Input pinion of the planetary reduction in a mower's wheel hub. Datum: the motor shaft's shoulder, on its axis.
- Drives three acetal planets at 3.25 : 1. They have 39 teeth, module 0.8, 20 degrees, profile shift -0.3, and stand on a radius of 20.4 mm, 120 degrees apart. They are 8 mm wide, from the shoulder up.
- Sits on a shaft end 4.97 mm across and 8 mm long, with one flat 1.97 mm from the axis.
- The next wall lies 8.3 mm above the shoulder.
- Torque 0.42 N m at 430 rpm, 1.1 N m for moments, both ways. 2,000 hours in grease.
- 120,000 a year.

The ratio gives 39 / 3.25 = 12 teeth. A standard 12-tooth gear would be undercut at the root; a profile shift of +0.3 just avoids that, and together with the planets' -0.3 it keeps the centre distance at 20.4.

The teeth have the same section over the full 8 mm, so the gear can be pressed from powder and sintered, teeth and bore in one stroke. At 120,000 a year that beats cutting each one. Steel suits the acetal planets, which are the softer partner.

At peak each planet loads a tooth with 1.1 / 0.0048 / 3 = 76 N, little for steel. The flat works harder. The bore is 5 mm with a matching flat 2 mm from the axis, and retaining compound fills the 0.03 of play, so reversing doesn't hammer it. About 1.5 mm of metal remains between bore and tooth root. A small countersink at the shoulder end guides the gear onto the shaft.

The model, in build123d:

```python
"""Sun gear. z counts from the mower's middle: the shaft's shoulder, the brief's datum, lies at z = 173.2, and the gear stands on it toward +z."""

import math
from build123d import *

def tan(degrees):
    return math.tan(math.radians(degrees))


def polar(radius, degrees):
    return radius * math.cos(math.radians(degrees)), radius * math.sin(math.radians(degrees))


DRAFT = 1  # degrees
LEAD_IN = 0.4  # how far the countersink reaches beyond the bore's edge
MODULE_MM = 0.8
SUN = 12
SHIFT = 0.3
BACKLASH = 0.08
GEAR_Z = 173.2
GEAR_WIDTH = 8
SUN_BORE = 5
SUN_FLAT = 2


def outline(corners, grow=0, z=0):
    """A closed wire through corners (x, y) or (x, y, radius), moved outward by grow."""
    points = [Vector(c[0], c[1], z) for c in corners]
    hand = math.copysign(1, sum(a.cross(b).Z for a, b in zip(points, points[1:] + points[:1])))
    edges, ends = [], []
    for k, corner in enumerate(corners):
        come, go = (points[k] - points[k - 1]).normalized(), (points[(k + 1) % len(points)] - points[k]).normalized()
        turn = math.atan2(come.cross(go).Z, come.dot(go))
        at = points[k] + (come + go).normalized().cross(Vector(0, 0, hand)) * (grow / math.cos(turn / 2))
        radius = max(corner[2] + grow * hand * math.copysign(1, turn), 0.25) if len(corner) > 2 and corner[2] else 0
        run = radius * math.tan(abs(turn) / 2)
        ends.append((at - come * run, at + go * run))
        if radius:
            edges.append(Edge.make_three_point_arc(ends[-1][0], at + (go - come).normalized() * (radius / math.cos(turn / 2) - radius), ends[-1][1]))
        else:
            edges.append(None)
    lines = [Edge.make_line(a[1], b[0]) for a, b in zip(ends, ends[1:] + ends[:1])]
    return Wire([e for pair in zip(edges, lines) for e in pair if e is not None])


def peg(x, y, z0, z1, d, draft=DRAFT, plane=Plane.XY):
    """A round boss or core pin, d across at z0, that narrows toward z1."""
    base = Plane(plane.from_local_coords((x, y, z0)), plane.x_dir, plane.z_dir * math.copysign(1, z1 - z0))
    height = abs(z1 - z0)
    return Solid.make_cone(d / 2, d / 2 - height * tan(draft), height, base) if draft else Solid.make_cylinder(d / 2, height, base)


def turned(profile, x=0, y=0):
    """A profile of (r, z) or (r, z, radius) revolved about an upright axis."""
    return Solid.revolve(Face(Plane.XZ * outline(profile)), 360, Axis.Z).translate((x, y, 0))


def one(shape):
    """The largest solid of a boolean's result."""
    return max((s for part in (shape if isinstance(shape, list) else [shape]) for s in part.solids()), key=lambda s: s.volume)


def cut(*shapes):
    add(list(shapes), mode=Mode.SUBTRACT)


def teeth(count, shift, tip, root, thinner):
    """The outline of involute teeth, 20 degrees; tip and root in modules from the pitch circle, before the profile shift. One tooth points along +x."""
    pitch, angle = MODULE_MM * count / 2, math.radians(20)
    base, outer, inner = pitch * math.cos(angle), pitch + MODULE_MM * (tip + shift), pitch - MODULE_MM * (root - shift)
    involute = lambda a: math.tan(a) - a
    half = lambda r: math.degrees((MODULE_MM * (math.pi / 2 + 2 * shift * math.tan(angle)) - thinner) / (2 * pitch) + involute(angle) - involute(math.acos(min(base / r, 1))))
    start, edges = max(base, inner), []
    for k in range(count):
        at = lambda r, side, k=k: polar(r, 360 * k / count + side * half(r))
        for side in (-1, 1):
            edges.append(Edge.make_three_point_arc(at(start, side), at((start + outer) / 2, side), at(outer, side)))
            if start > inner:
                edges.append(Edge.make_line(at(inner, side), at(start, side)))
        edges += [Edge.make_line(at(outer, -1), at(outer, 1)), Edge.make_line(at(inner, 1), at(inner, -1, k + 1))]
    return Face(Wire(edges)).translate((0, 0, GEAR_Z))


def flatted(z0, z1, d, flat, draft=0):
    """A round bar with one flat, toward +y."""
    return one(peg(0, 0, z0, z1, d, draft).split(Plane((0, flat, z0), z_dir=(0, 1, tan(draft) * math.copysign(1, z1 - z0))), Keep.BOTTOM))


with BuildPart() as sun:  # driven by a flat, and held with retaining compound
    add(Solid.extrude(teeth(SUN, SHIFT, 0.95, 1.25, BACKLASH), (0, 0, GEAR_WIDTH)))
    cut(flatted(GEAR_Z, GEAR_Z + GEAR_WIDTH, SUN_BORE, SUN_FLAT), turned([(0, GEAR_Z), (SUN_BORE / 2 + LEAD_IN, GEAR_Z), (SUN_FLAT - 0.1, GEAR_Z + LEAD_IN + 0.6), (0, GEAR_Z + LEAD_IN + 0.6)]))

result = sun.part
```
